Keeps the heat of a vacuum oven's chamber off the cabinet's side walls. One design serves left and right; 800 are needed a year.

- Hot face: a flat heater plate, about 245 °C in steady running and 260 °C at most. Depth counts outwards from it, height from the chamber's mid-height.
- The chamber's side is 312 mm high.
- Nuts stand 5 mm out of the plate in two rows, 60 mm above and below mid-height, 10 mm across.
- On the left, two 6 mm tubes also run front to back, 8 mm above and below mid-height.
- The cabinet wall is 34.8 mm away, but hinge bolts near the front leave only 28.5 mm free.
- Floor board 172.8 mm below mid-height, roof 194.8 mm above.
- Length available: 513 mm, from the front frame to the chamber's rear face.
- It goes in from behind, with the heater already fitted.
- The cabinet's skin is bare stainless steel and should stay near 65 °C.

At up to 260 °C, in a space that is closed for years, ceramic fibre board keeps its shape. It must be the body-soluble silicate wool grade, because the dust of ordinary ceramic fibre may cause cancer. It is sawn to 345 × 511 mm and grooved, with the dust drawn off, then wrapped in aluminium foil and taped shut, cut edges and grooves too. The foil isn't drawn.

The hinge bolts set the thickness: 28 mm leaves them 0.5 mm. At about 0.06 W/mK the board's resistance is 0.028 / 0.06 ≈ 0.47 m²K/W. The 6.8 mm of air beside it adds about 0.2, and the bare steel skin, which sheds about 6 W/m²K, another 0.17. From 245 °C to a room at 25 °C, 220 / 0.84 ≈ 262 W/m² flows, which puts the skin 262 / 6 ≈ 44 K above the room, at about 69 °C. That is near the 65 °C wanted, but 4 K over. The 345 mm height covers the chamber's side with about 16 mm over at top and bottom.

The board must slide past nuts and tubes, so its grooves run the whole length. They are 18 mm wide and 8 mm deep, which clears the nuts by 3 mm and the tubes by 2 mm. The two middle grooves merge into one, 34 mm wide.

The right side doesn't need the middle groove, but with it one board fits both sides.

The model, in CadQuery:

```python
"""Side insulation, lying on its hot face: x is height from the chamber's mid-height, y runs to the rear from the cabinet's front, z is depth outwards."""

import cadquery as cq

SLAB_Y = 5
SIDE_SLAB = (345, 28)
GROOVE = (18, 8)
LONG = 508
WALL = 6
RIM_Y = 2
END_Y = RIM_Y + LONG
BACK_Y = END_Y + WALL
STUD_ROWS = (-60, 60)
WELL_ROWS = (-8, 8)


def make_slab(wide, thick, rows):  # its grooves slide over the heater's nuts and the two tubes on the left
    length = BACK_Y - SLAB_Y
    front = cq.Workplane("XY", origin=(0, SLAB_Y, 0))
    slab = front.box(wide, length, thick, centered=(True, False, False))
    grooves = front.pushPoints([(x, 0) for x in rows]).box(
        GROOVE[0], length, GROOVE[1], centered=(True, False, False)
    )
    return slab.cut(grooves)


result = make_slab(*SIDE_SLAB, STUD_ROWS + WELL_ROWS)
```
